A pin-tumbler cylinder tells its keys apart by pins of graded length. Design the shortest, size A. Distances are from the plug's axis.
- It slides in a 2.6 mm chamber, drilled across a 12.94 mm plug that turns in a 13 mm bore.
- Its own cut in the key has a floor at 1.25 mm, 0.8 mm wide, with 45 degree flanks.
- With the right key in, the pin must let the plug turn, and the sprung driver above it must stay out of the plug.
- It rides up and down the key's cuts each time the key goes in or out.
- Longer sizes follow in 0.5 mm steps.
- Outdoors, with little grease.
- About 100,000 a year, averaged over all codes.

The joint between plug and bore decides the length. From the cut's floor at 1.25 mm, a 5.2 mm pin ends at 6.45 mm, just under the plug's radius of 6.47 mm.

The end cannot be left square. At the pin's edge the bore has curved down to 6.38 mm, so a square corner would stick out and jam the plug. A 0.5 mm bevel leaves a flat of 1.45 mm; at its rim the bore is still at 6.46 mm.

The other end is a 45 degree cone, which matches the key's flanks, with a 0.6 mm tip that sits within the 0.8 mm floor. The pin is 2.45 mm across, so it has 0.15 mm of play and slides freely.

It is headed from C260 brass wire in one blow. Brass does not rust, and it forms well cold.

CAD program (CadQuery, mm):

```python
"""Key pin A, upright on its tip: z = 0 is the floor of its cut, 1.25 mm above the plug's axis."""

import cadquery as cq

PIN_D = 2.45
PIN_TIP = 0.6
PIN_CROWN = 0.5
KEY_PIN_L = {size: 5.2 + 0.5 * i for i, size in enumerate("ABCDEF")}  # any size may follow any other: 7776 codes


def key_pin_profile(size):
    r, length = PIN_D / 2, KEY_PIN_L[size]
    return [(0, 0), (PIN_TIP / 2, 0), (r, r - PIN_TIP / 2), (r, length - PIN_CROWN), (r - PIN_CROWN, length), (0, length)]


size = "A"
profile = key_pin_profile(size)

result = cq.Workplane("XZ").polyline(profile).close().revolve(360, (0, 0), (0, 1))
```
